- Rear half of a small camera's housing that tilts under a quadcopter's nose, from 3° above level to 3° past straight down.
- Datum: tilt axis along x; z toward the tail, y up.
- Front half: meets this one at z = 0; a barrel of 8.5 mm radius, 17 mm long, with 1.1 mm walls.
- Right pivot: 5.2 mm, whole on the front half, from x = 7.5 outward; this half must clear it.
- Left pivot: 5.2 mm, out to x = −10.8, shared half and half; it runs in a 5.3 mm bearing, and the camera's 1 mm lead passes through it.
- Sensor board: 0.9 mm thick, back face at z = −1.2. Two 1.4 x 5 mm screws at (4.9, −3.4) and (−4.9, 3.4) pass through it into the front half.
- Room while tilting: radius 9.3, but 9.1 at the heads of two rubber dampers and 8.9 at two stop ribs; x within ±9.2.
- About 3 N on the left pivot, if the tilt drive stalls against a stop.
- 100,000 a year.

Two screws should do both jobs: shut the housing and clamp the sensor board. So two towers stand inside this half and reach 1.2 mm past the split, onto the board's back. Each keeps 1 mm of plastic under the screw head, at the bottom of a counterbore that opens at the rear. The screw then has 5 − 1 − 0.9 = 3.1 mm of thread in the front half.

The shell is half a barrel of 8.5 mm radius with 1.1 mm walls. Being round about the tilt axis, it keeps its clearance at every angle: 0.8 mm, 0.6 mm at two damper heads, and 0.4 mm at two stop ribs.

On the left it carries half of the 5.2 mm pivot, with half of a 3.2 mm bore for the lead, so the lead is laid in and need not be threaded. On the right a half-round notch of 5.3 mm clears the other half's pivot.

The loads are tiny, so ABS serves. Parting the mould through the axis forms pivot, bore and notch without slides. Ahead of the split a round cut alone would narrow again, and leave an undercut of 0.2 x 0.3 mm on the right tower. So there the notch runs on at its full width of 5.3 mm to z = −1.2.

CAD program (CadQuery, mm):

```python
"""Camera back. z points to the tail, y up; "level" and "upward" below take z as the height."""

import cadquery as cq

WALL = 1.2
THIN = 1.0  # plastic under the screw heads
DRAFT = 1.0
SMALL_CLEAR = 1.7
SMALL_SINK = 3.0
GEAR_X = 10.8
CAMERA_R = 8.5
CAMERA_W = 17
CAMERA_WALL = 1.1
TRUNNION_D = 5.2
TRUNNION_BORE = 3.2
TRUNNION_PLAY = 0.1
CAMERA_SCREWS = [(4.9, -3.4), (-4.9, 3.4)]
SENSOR_Y = 1.2


def discs(spots, d, z):
    return cq.Workplane("XY", origin=(0, 0, z)).pushPoints(spots).circle(d / 2)


def barrel(r, x0, x1):
    """A cylinder along x, from x0 to x1."""
    return cq.Workplane("YZ", origin=(x0, 0, 0)).circle(r).extrude(x1 - x0)


def camera_half(inset=0):
    """Half of the camera's barrel, from its split at z = 0 upward; or its room."""
    return (
        cq.Workplane("XY")
        .rect(CAMERA_W - 2 * inset, 2 * (CAMERA_R + 1))
        .extrude(CAMERA_R + 1, taper=DRAFT)
        .intersect(barrel(CAMERA_R - inset, -CAMERA_W / 2 - 1, CAMERA_W / 2 + 1))
    )


def lead_trunnion():
    """Half of the left trunnion, which the two halves share."""
    r = TRUNNION_D / 2
    return (
        cq.Workplane("YZ", origin=(-GEAR_X, 0, 0))
        .moveTo(-r, 0)
        .threePointArc((0, r), (r, 0))
        .close()
        .extrude(GEAR_X)
    )


def gear_trunnion(play=0):
    """The right trunnion, which is whole on the front half."""
    length = GEAR_X - CAMERA_W / 2 + CAMERA_WALL + (0.3 if play else -0.1)
    return barrel((TRUNNION_D + play) / 2, GEAR_X - length, GEAR_X)


def lead_bore():
    reach = GEAR_X - CAMERA_W / 2 + WALL
    return barrel(TRUNNION_BORE / 2, -GEAR_X - reach, -GEAR_X + reach)


def camera_counterbores():
    return discs(CAMERA_SCREWS, SMALL_SINK - 0.1, THIN - SENSOR_Y).extrude(CAMERA_R + 2, taper=-DRAFT)


side = CAMERA_W / 2 - CAMERA_WALL - 0.1
middle = (side + CAMERA_W) / 2
towers = (
    discs(CAMERA_SCREWS, SMALL_SINK + 2.2, -SENSOR_Y)
    .extrude(CAMERA_R + SENSOR_Y, taper=-DRAFT)
    .intersect(barrel(CAMERA_R - CAMERA_WALL / 2, -CAMERA_W / 2, CAMERA_W / 2))
    .cut(
        cq.Workplane("XY")
        .pushPoints([(middle, 0), (-middle, 0)])
        .rect(CAMERA_W - side, 2 * CAMERA_R)
        .extrude(-SENSOR_Y)
    )  # they enter the front half
)

end, half = CAMERA_W / 2 - CAMERA_WALL - 0.3, (TRUNNION_D + TRUNNION_PLAY) / 2
# ahead of the split the notch keeps its full width, and leaves no undercut on the tower
notch = (
    cq.Workplane("XY")
    .center((end + CAMERA_W / 2) / 2, 0)
    .rect(CAMERA_W / 2 - end, 2 * half)
    .extrude(-SENSOR_Y)
)

back = (
    camera_half()
    .union(lead_trunnion())
    .cut(camera_half(CAMERA_WALL))
    .cut(lead_bore())
    .union(towers)
    .cut(gear_trunnion(TRUNNION_PLAY))
    .cut(notch)
    .cut(camera_counterbores())
    .cut(discs(CAMERA_SCREWS, SMALL_CLEAR, -SENSOR_Y).extrude(THIN))
)

result = back
```
